- Handle sleeve for one lever of hand pliers. It carries the squeeze to the steel and keeps the hand off the head.
- Datum: pivot at (0, 0), nose +y, mid-thickness z = 0. Millimetres.
- Steel tang, on an arc about (−190, −102): radii 207.8 to 217, 9.8 thick at 13°; 208.8 to 216.8, 8.4 thick at 5°; 211.2 to 216.2, 6 thick at −10.5°. It ends at −11°.
- The lever's crimping face, x 1.4 to 2.4, stays bare back to y = −24 and runs out into the tang, 12 thick there, near y = −29.
- Soft cushion, 1.5 thick and flush with this part: outer edge and tail, y −48 to −151. On the flanks it lies outside a border that wanders between x = 20 and 25, and crosses to the inner edge near y = −128.
- A mirrored handle closes to x = 0. Keep within x = 35 and y = −170.
- 480 N squeeze at y = −90; oil, sweat, gloves.
- 200,000 a year.

The tang is curved, and so is the core pin that shapes the socket, so a sleeve that gives a little is easier to strip. Plasticised PVC does: it is injection moulded on a tang-shaped core pin, stripped off round the arc, and pushed warm onto the steel with glue in a 0.1 mm gap.

The mould parts at z = 0, with 3 degrees of draft. The handle is 15 mm thick, which leaves a wall of about 3.3 mm beside the tang at mid-handle and 1.8 mm under the cushion. The cushion's recess ends in a step, so the soft layer has no feather edge. Two 3.5 mm holes near the tail let pins steady the free end of the core pin; the cushion then fills them.

Ahead of the hand the sleeve swells into a guard, 19 mm thick and about 3 mm proud of the throat on the outer edge. The mouth is cut on a slant behind the crimping face, and the inner wall is open down to y = −29.5, where that face runs out into the tang.

CAD program (FreeCAD, mm):

```python
"""Grip core."""

import math
import FreeCAD as App
import Part
from FreeCAD import Vector

TAIL = 151
THICK = 12
FACE = THICK / 2
FACE_STOCK = 0.5
FORGE_DRAFT = 6
FORGED_FACE = FACE + FACE_STOCK
ARC_CENTRE, GLUE_GAP = (-190, -102), 0.1
TANG = [  # angle on the arc, inner and outer radius, half thickness, corner radius
    (24, 208.6, 220.8, 6.3, 1.5),
    (21, 206.4, 219.2, 6, 1.5),
    (17, 207, 217.8, 5.5, 1.8),
    (13, 207.8, 217, 4.9, 2),
    (9, 208.6, 216.9, 4.5, 2),
    (5, 208.8, 216.8, 4.2, 2),
    (1, 208.9, 216.7, 4.1, 2),
    (-3, 209.2, 216.5, 3.9, 2),
    (-7, 210, 216.3, 3.5, 2),
    (-10.5, 211.2, 216.2, 3, 2),
]
SOCKET_END = (-11.5, 212.1, 216.1, 2.8, 1.8)
FLARE = [
    ((1.3, -24), (15.5, -17), 8, 1.8),
    ((1.5, -28), (16.2, -22.5), 8, 2.1),
    ((1.9, -31.5), (18.5, -25.8), 8.1, 2.6),
    ((2.4, -35), (21.3, -27.6), 8.5, 3),
    ((3.1, -38), (24.3, -28.5), 9.4, 3.5),
]
THROAT = [
    ((5.1, -46), (25.2, -32.5), 9.5, 4),
    ((7.2, -48.5), (23.4, -37.5), 8.4, 4.5),
    ((8.9, -51.5), (22.2, -42.5), 7.7, 4.8),
    ((10.3, -54.5), (22.6, -46.5), 7.5, 5),
]
HANDLE = [
    THROAT[-1],
    ((14.2, -67.5), (27.3, -62), 7.5, 5.3),
    ((16.2, -80.5), (30.3, -78), 7.5, 5.5),
    ((16.6, -93), (31.1, -92.5), 7.5, 5.5),
    ((15.7, -106), (30.2, -106), 7.5, 5.5),
    ((14.3, -119), (28.6, -119), 7.3, 5.5),
    ((14, -132), (27.6, -132), 7, 5.3),
    ((15, -144.5), (27, -144.5), 6.4, 4.8),
]
DOME = [HANDLE[-1], ((16.2, -148), (25.8, -148), 5.2, 3.9), ((17.7, -150), (24.3, -150), 3.6, 2.7), ((19.2, -TAIL), (22.8, -TAIL), 2, 1.4)]
GRIP_DRAFT, INNER_ROUND = 3, 0.6  # the corners toward the other handle are tighter
MOUTH = [(0, -25.6), (12.6, -19), (20, -19)]
SLOT_END, SLOT_DEEP, SLOT_HALF = -29.5, 6, FACE + 0.3  # the inner wall is open where the crimping face runs out
NUB, NUB_HALF = [(1, -30.8), (3.6, -40), (4.5, -40), (4.5, SLOT_END), (2.2, SLOT_END)], 5
PEG_AT, PEG_D = (20.4, -136), 3.5  # holes of the pins that steady the mould's core; the cushion fills them
CUSHION = 1.5
BORDER = [(25, -48.2), (22.8, -49.2), (20.8, -51.6), (20.2, -55), (21.5, -60), (23.1, -68), (24.5, -80), (24.8, -91), (24, -104),
          (22.7, -116), (21.9, -124), (20.6, -128), (17, -130.8), (14, -129.3), (12.5, -127.5)]


def section(inner, outer, high, radius, slope, inner_round, lean):
    """A drafted, round-cornered section that stands on the parting plane."""
    a, b = Vector(*inner), Vector(*outer)
    middle = (a + b) * 0.5
    way = (b - a).normalize()
    tilt = math.tan(math.radians(lean))
    up = Vector(-way.y * tilt, way.x * tilt, 1).normalize()
    foot = (b - a).Length / 2
    top = foot - high * math.tan(math.radians(slope))

    def at(x, y):
        return middle + way * x + up * y

    def corner(side, r):
        """Three points of the rounding, from the flank to the top."""
        x = top - r * math.tan(math.radians(90 - slope) / 2)
        turns = [math.radians(t) for t in (slope, (90 + slope) / 2, 90)]
        return [at(side * (x + r * math.cos(t)), high - r + r * math.sin(t)) for t in turns]

    start, end = at(-foot, 0), at(foot, 0)
    near, far = corner(-1, radius * inner_round), corner(1, radius)
    curves = [
        Part.LineSegment(start, end),
        Part.LineSegment(end, far[0]),
        Part.Arc(*far),
        Part.LineSegment(far[2], near[2]),
        Part.Arc(near[2], near[1], near[0]),
        Part.LineSegment(near[0], start),
    ]
    return Part.Wire([curve.toShape() for curve in curves])


def lofted(rows, slope=GRIP_DRAFT, inner_round=INNER_ROUND, end=False):
    """What lies above the parting plane; a free end leans in by the draft."""
    wires = [section(*row, slope, inner_round, slope * (end and row is rows[-1])) for row in rows]
    return Part.makeLoft(wires, True, False, False, 8)


def tapered(points, height, taper):
    """A prism on a convex, counterclockwise outline that narrows upward."""
    low = [Vector(*point) for point in points]
    count = len(low)
    inset = height * math.tan(math.radians(taper))
    high = []
    for i, point in enumerate(low):
        u = (point - low[i - 1]).normalize()
        v = (low[(i + 1) % count] - point).normalize()
        high.append(point + (v - u) * (inset / u.cross(v).z) + Vector(0, 0, height))
    outlines = [low, high]
    for i in range(count):
        j = (i + 1) % count
        outlines.append([low[i], low[j], high[j], high[i]])
    faces = [Part.Face(Part.makePolygon(outline + outline[:1])) for outline in outlines]
    return Part.Solid(Part.Shell(faces))


def sunk(row, depth, ahead=0):
    """The row that lies so deep under another."""
    a, b = Vector(*row[0]), Vector(*row[1])
    inward, shift = (b - a).normalize() * depth, Vector(0, ahead, 0)
    return a + inward + shift, b - inward + shift, row[2] - depth, row[3] - depth


def tang(rows, gap=0):
    """A loft through rows that stand square to the tang's arc."""
    def at(angle, radius):
        turn = math.radians(angle)
        return Vector(*ARC_CENTRE) + Vector(radius * math.cos(turn), radius * math.sin(turn), 0)
    return lofted([sunk((at(a, inner), at(a, outer), *rest), -gap) for a, inner, outer, *rest in rows], FORGE_DRAFT, 1)


def grip_top():
    """The outside of the finished grip, above its parting plane."""
    grip = lofted(FLARE)
    for rows in ([FLARE[-1], THROAT[0]], THROAT, HANDLE):
        grip = grip.fuse(lofted(rows))
    nub = tapered(NUB, NUB_HALF, GRIP_DRAFT)
    bounds = tapered([*MOUTH[::-1], (0, -TAIL - 9), (40, -TAIL - 9), (40, -25)], THICK, 1)
    return grip.fuse(lofted(DOME, end=True)).fuse(nub).common(bounds)


def cushion_zone():
    """All beyond the cushion's border, less the core that lies under the cushion."""
    under = [sunk(row, CUSHION) for row in HANDLE]
    tip = [under[-1], sunk(DOME[1], CUSHION, 0.5), sunk(DOME[2], CUSHION - 0.5, CUSHION - 1)]
    peg = Part.makeCylinder(PEG_D / 2, 2 * FORGED_FACE, Vector(*PEG_AT, -FORGED_FACE))
    points = [Vector(x, y, -1) for x, y in BORDER]
    border = Part.BSplineCurve()
    border.interpolate(points)
    around = Part.makePolygon([
        points[-1],
        Vector(10, -TAIL - 5, -1),
        Vector(35, -TAIL - 5, -1),
        Vector(35, BORDER[0][1], -1),
        points[0],
    ])
    zone = Part.Face(Part.Wire([border.toShape(), *around.Edges])).extrude(Vector(0, 0, THICK))
    return zone.cut(lofted(under)).cut(lofted(tip, end=True)).fuse(peg)


def core_top():
    return grip_top().cut(cushion_zone())


def socket():
    """The room for the tang, with the slot at its mouth."""
    slot = Part.makeBox(SLOT_DEEP, THICK, 2 * SLOT_HALF, Vector(0, SLOT_END, -SLOT_HALF))
    half = tang([*TANG, SOCKET_END], GLUE_GAP)
    return half.fuse(half.mirror(Vector(0, 0, 0), Vector(0, 0, 1))).removeSplitter().fuse(slot)


top = core_top()
result = top.fuse(top.mirror(Vector(0, 0, 0), Vector(0, 0, 1))).cut(socket())
Part.show(result)
```
